This plate closes the underside of a benchtop microplate washer and carries its feet. The washer weighs up to 15 kg, so each of four feet takes 37 N, or up to 137 N when a hand leans on the washer with 100 N.

Measure x and y from the middle of the housing's front edge. The housing is 388 x 416 mm and open below. Lips along both sides, from x 172 outwards, have M4 threads at x ±180, y 60, 208 and 356. Rubber feet, 20 mm across and 5 mm high, are bonded on at x ±166, y 30 and 386. An M4 earth stud sits at x -110, y 375.

A 230 V supply that needs cooling air hangs 4.5 mm above the plate, over x -68 to 131, y 316 to 414. A partition at y 304 divides it from the motors. Salt buffer can drip in through the deck opening over the motors, x -183 to 130, y 178 to 268, and must run out again. We build 500 a year.

Two things pass through this plate: air for the supply and any liquid that gets in beside the motors. Otherwise it is a flat cover, so I laser-cut it from 2 mm 5052 aluminium and powder-coat it against the salt buffer. The coat is masked 12 mm across round the earth stud, so that the earth terminal has bare metal under it. The model doesn't yet show the coat or this masked patch. It weighs about 0.8 kg; steel would weigh 2.3 kg.

At 380 x 415 mm it stays inside the housing's outline on all sides and still laps the side lips by 18 mm. Six 5 mm holes take the M4 screws. The feet stand with their middles only 6 mm from the lips' edges, so their load has a short way through the sheet.

There are two rows of slots, 3 mm wide at 12 mm pitch, which leaves 9 mm ribs. The rear row has 14 slots, 50 mm long. It lies wholly under the supply and gives about 20 cm2 for air. The front row, at y 178 to 268, is there to drain the motor bay and ends 36 mm ahead of the partition. It has 26 slots, 90 mm long, with their middles from x -168 to 132, because the deck opening runs from x -183 to 130. With only 14 slots of 50 mm, from x -49.5 to 109.5 and y 205 to 255, buffer that drips in as much as 133 mm to the left of them would stay on the flat plate, and the opening would reach 27 mm further forward and 13 mm further back than the slots. The opening's last 11 mm on the left lie over the side lip; what lands there spills over the lip's edge, 2.5 mm from the first slot. At 3 mm the slots are too narrow for a finger.

The part in FreeCAD (millimetres):

```python
"""Floor."""

import FreeCAD as App
import Part
from FreeCAD import Vector

BOTH = (-1, 1)
WIDTH = 388
DEPTH = 416
SHEET = 2
FLOOR_STUD = (-110, 375)
FLOOR_SCREWS = [(s * 180, y) for s in BOTH for y in (60, DEPTH / 2, DEPTH - 60)]


def slot(x, y, length, width):
    """A slot cutter along y, centred on x, y."""
    r = width / 2
    h = length / 2 - r
    a, b = Vector(x + r, y - h, 0), Vector(x + r, y + h, 0)
    c, d = Vector(x - r, y + h, 0), Vector(x - r, y - h, 0)
    wire = Part.Wire([
        Part.LineSegment(a, b).toShape(),
        Part.Arc(b, Vector(x, y + h + r, 0), c).toShape(),
        Part.LineSegment(c, d).toShape(),
        Part.Arc(d, Vector(x, y - h - r, 0), a).toShape(),
    ])
    return Part.Face(wire).extrude(Vector(0, 0, SHEET))


floor = Part.makeBox(WIDTH - 8, DEPTH - 1, SHEET, Vector(-(WIDTH - 8) / 2, 0.5, 0))
corners = [e for e in floor.Edges if e.Length < SHEET + 0.01]
floor = floor.makeFillet(4, corners)

cutters = [Part.makeCylinder(2.5, SHEET, Vector(x, y, 0)) for x, y in FLOOR_SCREWS]
cutters.append(Part.makeCylinder(2, SHEET, Vector(*FLOOR_STUD, 0)))
for x, y, count, length in ((30, 360, 14, 50), (-18, 223, 26, 90)):  # vents under the supply, drains under the whole bay
    for i in range(count):
        cutters.append(slot(x + (i - (count - 1) / 2) * 12, y, length, 3))

result = floor.cut(cutters)
Part.show(result)
```
